At the shoulder of a robot arm, hard stops have to end the swing if the control fails. Three identical pins do this: one stands on the swinging arm, and two on the fixed head, one for each end of travel. All lie 208 mm from the shoulder axis. The machined faces that they stand on are parallel and 55 mm apart, and each pin points toward the opposite face without touching it. There are 65 mm of solid iron behind each face.

The drive can push with 7,400 N·m at its peak, and the pin should then stay below half its yield stress. The two head pins carry a bought buffer sleeve, made to suit. After a crash the pins are renewed. That makes 4,500 a year.

The push on a pin is 7,400 / 0.208 = 36 kN. A plain cylinder with a pulling thread serves all three places, turned from tempered 42CrMo4 bar, ground and blackened. It needs no head, because it is pressed in.

It stands out 46 mm, which leaves 9 mm to the opposite face. Two facing pins overlap by 37 mm, and the middle of that contact is 27.5 mm from each root. The bending moment there is 35.6 × 27.5 = 980 N·m. At Ø50 the stress is 980,000 / 12,270 = 80 MPa. A Ø32 pin would see about 300, so Ø50 keeps nearly four times the strength for a crash.

The other 56 mm sit in the iron, 0.04 mm tight, and bottom in the seat, so the press needs no depth gauge. Both ends have a 0.5 mm lead-in, but the threaded end must face out.

The seat is blind, and a bare cylinder gives a puller no hold against the 50 to 100 kN that the press fit resists with. So the outer end has an M20 thread 30 mm deep, which the puller reaches once the arm is swung clear. A class 8.8 screw of that size bears 147 kN; an M16 bears only 91. Air shut in under the pin can keep it off the seat's floor, so a Ø6 hole runs from the thread through to the inner end. The thread's drill stops 11 mm short of the root, and the small hole lies on the pin's axis, so the stress there stays at 80 MPa.

The part in CadQuery (millimetres):

```python
"""Large stop pin."""

import cadquery as cq

# pin that bottoms in its seat
D = 50
DEPTH = 56
STAND = 46
PITCH = 2.5
LEAD_IN = 0.5
PRESS = 0.04  # interference of the stop pins

pin = (
    cq.Workplane("XY", origin=(0, 0, -DEPTH))
    .circle((D + PRESS) / 2)
    .extrude(DEPTH + STAND)
    .edges("%CIRCLE")
    .chamfer(LEAD_IN)
)

# The thread is for a puller; the hole lets the air out from under the pin
result = (
    pin
    .faces(">Z").workplane().hole(20, 30)
    .faces(">Z").workplane().hole(20 - PITCH, 30 + 2 * PITCH)
    .faces(">Z").workplane().hole(6)
)
```
